Inside a right-angle tool drive, this shaft carries a bevel gear and, behind it, a spur gear. Distances run rearward from the input axis, which crosses the shaft's own axis; mm.

- Front taper bearing: 12 bore, cone 10 wide, its back face at -19.
- Bevel gear: 15 bore, 17 to 34.5. The rear bearing sits on this gear's hub.
- Spur gear: 15 bore, starts at 34.5; a DIN 471 circlip bears on it at 48.5.
- Both gears share one square-ended 5 x 5 key, 20.5 to 48.5.
- The input shaft's lock nut, 22 in diameter, ends 9 from this shaft's axis.
- A cover's floor lies at 51.7.
- Torque 20 N m, reversing, to 6,000 rpm. Tooth force 1,090 N at 45.
- In grease; 240 a year.

The lock nut above sets the middle of the shaft. It ends 9 mm from the axis, so the waist is 16 in diameter and passes with 1 mm to spare. The 19 mm collar that the bevel gear bears on starts at 13, just beyond the nut's 11 mm radius.

Behind the collar the shaft is 15 to its end at 50.8, so both gears and the key slide on from the rear. The keyway is open there. At the spur gear the shaft bends under 1,090 N × 10.5 mm = 11.4 N m. On a 12 mm core below the keyway that is 67 MPa, with 59 MPa of torsion.

The front journal is ground to 12.015, a press fit that keeps the cone from creeping.

16MnCr5 is turned, its keyway milled, then case-hardened and ground. Reliefs 0.25 deep at the shoulders free the wheel, and the circlip groove, 14.3 in diameter, stays soft so that its edges do not chip.

The model, in OpenSCAD:

```openscad
// Layshaft.

$fn = 96;

GEAR_W = 11;
GEAR_HUB_L = 5;
GEAR_RECESS = [25, 2];
HUB_FRONT = 17;
HUB_END = 34.5;
GEAR_BORE = 15;
GEAR_SEAT = 14.99;
KEY_W = 5;
KEY_DEPTH = 3;
KEYWAY_R = 1.6;
KEY_L = 14;  // half the length of the square-ended key
// DIN 471 groove, and the shaft's rear end
CLIP_D = 14.3;
CLIP_W = 1.1;
TAIL_Y = 50.8;
GEAR_L = GEAR_HUB_L + GEAR_W;
CLIP_Y = HUB_END + GEAR_L - GEAR_RECESS[1];
// run-out of the grinding wheel at a shoulder
RELIEF_W = 1.5;
RELIEF_DEPTH = 0.25;
LAY_FRONT_BEARING = [12, 32, 10.75, 10, 9];
LAY_JOURNAL = 12.015;
LAY_SHOULDER_Y = -19;
LAY_COLLAR_D = 19;
LAY_COLLAR_Y = 13;
LAY_WAIST = 16;
// Corners of the turned section: diameter, z and, where there is one, chamfer
LAY_FRONT = [
    [LAY_JOURNAL, LAY_SHOULDER_Y - LAY_FRONT_BEARING[3], 0.5],
    [LAY_JOURNAL, LAY_SHOULDER_Y],
    [LAY_WAIST, LAY_SHOULDER_Y, 0.2],
    [LAY_WAIST, LAY_COLLAR_Y],
    [LAY_COLLAR_D, LAY_COLLAR_Y, 0.5]
];
LAY_REAR = [
    [LAY_COLLAR_D, HUB_FRONT, 0.3],
    [GEAR_SEAT, HUB_FRONT],
    [GEAR_SEAT, TAIL_Y, 0.3]
];
// Grooves: diameter at the bottom, low and high z
LAY_FRONT_RELIEF = [LAY_FRONT_BEARING[0] - 2 * RELIEF_DEPTH, LAY_SHOULDER_Y - RELIEF_W, LAY_SHOULDER_Y];
LAY_GROOVES = [
    [CLIP_D, CLIP_Y, CLIP_Y + CLIP_W],
    [GEAR_BORE - 2 * RELIEF_DEPTH, HUB_FRONT, HUB_FRONT + RELIEF_W]
];
LAY_KEYWAY = [CLIP_Y - 2 * KEY_L, TAIL_Y];

// The points [radius, z] of a turned section, with its chamfers worked in.
function chamfered(corners) =
    let (n = len(corners), points = [for (c = corners) [c[0] / 2, c[1]]])
    [for (k = [0 : n - 1])
        let (p = points[k], ends = [points[(k + n - 1) % n], points[(k + 1) % n]])
        each (len(corners[k]) > 2
            ? [for (q = ends) p + (q - p) / norm(q - p) * corners[k][2]]
            : [p])];

// Sections of the grooves, open to the outside.
module grooves(sizes) {
    for (s = sizes)
        translate([s[0] / 2, s[1]])
            square([4, s[2] - s[1]]);
}

// Its flanks run straight between the two heights.
module keyway(low, high) {
    translate([GEAR_BORE / 2 - KEY_DEPTH, 0, (low + high) / 2])
        rotate([90, 0, 90])
            linear_extrude(KEY_W + 2)
                offset(r = KEYWAY_R)
                    square([KEY_W - 2 * KEYWAY_R, high - low], center = true);
}

difference() {
    rotate_extrude()
        difference() {
            polygon(chamfered(concat([[0, LAY_FRONT[0][1]]], LAY_FRONT, LAY_REAR, [[0, TAIL_Y]])));
            grooves(concat([LAY_FRONT_RELIEF], LAY_GROOVES));
        }
    keyway(LAY_KEYWAY[0], LAY_KEYWAY[1]);
}
```
